This piece carries 1250 A, and 25 kA for 4 s, from the fixed stem of a vacuum interrupter to a horizontal contact arm. Take the crossing of the stem's vertical axis and the arm's axis as datum. The stem ends in a flat copper face, 32 mm in diameter, 15 mm below the datum; it has an M12 tapped hole, and an M12 screw comes down from above with a thick washer, 30 mm in diameter, under a 29 mm spring washer. The arm's copper face is 45 mm in diameter and stands 90 mm from the datum; its M16 bolt reaches 19 mm beyond that face. Epoxy is later cast round everything but the arm's joint. We need 4,500 a year.

Both joints are pressed copper faces, so I want conductivity and plain flat seats: ETP copper, silvered. Drawn 45 mm bar already matches the arm's face and gives 1,590 mm², or 0.8 A/mm². It is faced and tapped on the lathe, then milled for the stem.

A flat 15 mm below the axis seats the stem. From above, a 31 mm counterbore goes down to 1 mm below the axis, which lets the 30 mm washer in and leaves 14 mm of copper under it. The screw passes through a 13 mm hole. The thick washer matters because copper creeps: it spreads the screw's load over about 570 mm².

The arm's end has an M16 thread 28 mm deep, in a hole of 34 mm, so the bolt can't bottom at 19 mm. The buried end has a 3 mm edge radius, since a sharp edge would crack the resin and concentrate the field. That radius alone wouldn't do: the flat and the counterbore are cut after it, and would leave sharp edges in the resin, as keen as 46° at the counterbore's rim. So that rim is rounded to 2 mm, and the flat's outer edges and the outer rim of the step where it ends, 20 mm from the datum toward the arm, to 1 mm, which still leaves the flat 32.6 mm wide for the 32 mm stem. A 2 mm radius at the step's foot lets the 1 mm rounding run on unbroken, and stays 2 mm clear of the stem.

The model, in CadQuery:

```python
"""Upper terminal."""

import cadquery as cq

RAIL_Z = 7
ARM_ZS = (RAIL_Z + 280, RAIL_Z + 555)
TERMINAL_D = 45
TERMINAL_FACE = 90
TERMINAL_SEAT = -1
TERMINAL_SEAT_D = 31
LINK_SEAT_Z = ARM_ZS[0] - 15

start, flat_end = -21, 20
flat_z = LINK_SEAT_Z - ARM_ZS[0]

# A round bar whose head has a flat underneath
bar = (
    cq.Workplane("XZ", origin=(0, TERMINAL_FACE, 0))  # its seam lies at the side, clear of the rounded edges
    .circle(TERMINAL_D / 2)
    .extrude(TERMINAL_FACE - start)
    .faces("<Y")
    .edges()
    .fillet(3)
)
flat = (
    cq.Workplane("XY")
    .box(2 * TERMINAL_D, flat_end - start, flat_z + TERMINAL_D, centered=(True, False, False))
    .edges("|X and >Y and >Z")
    .fillet(2)  # foot of the step
    .translate((0, start, -TERMINAL_D))
)

result = (
    bar.cut(flat)
    .edges("<Z")
    .fillet(1)  # from the step's rim it runs on round the whole flat
    .copyWorkplane(cq.Workplane("XY", origin=(0, 0, TERMINAL_D)))
    .cboreHole(13, TERMINAL_SEAT_D, TERMINAL_D - TERMINAL_SEAT)
    .edges(">Z")
    .fillet(2)  # rim of the counterbore
    .copyWorkplane(cq.Workplane("ZX", origin=(0, TERMINAL_FACE, 0)))
    .cboreHole(14, 16, 28, 34)  # M16
)
```
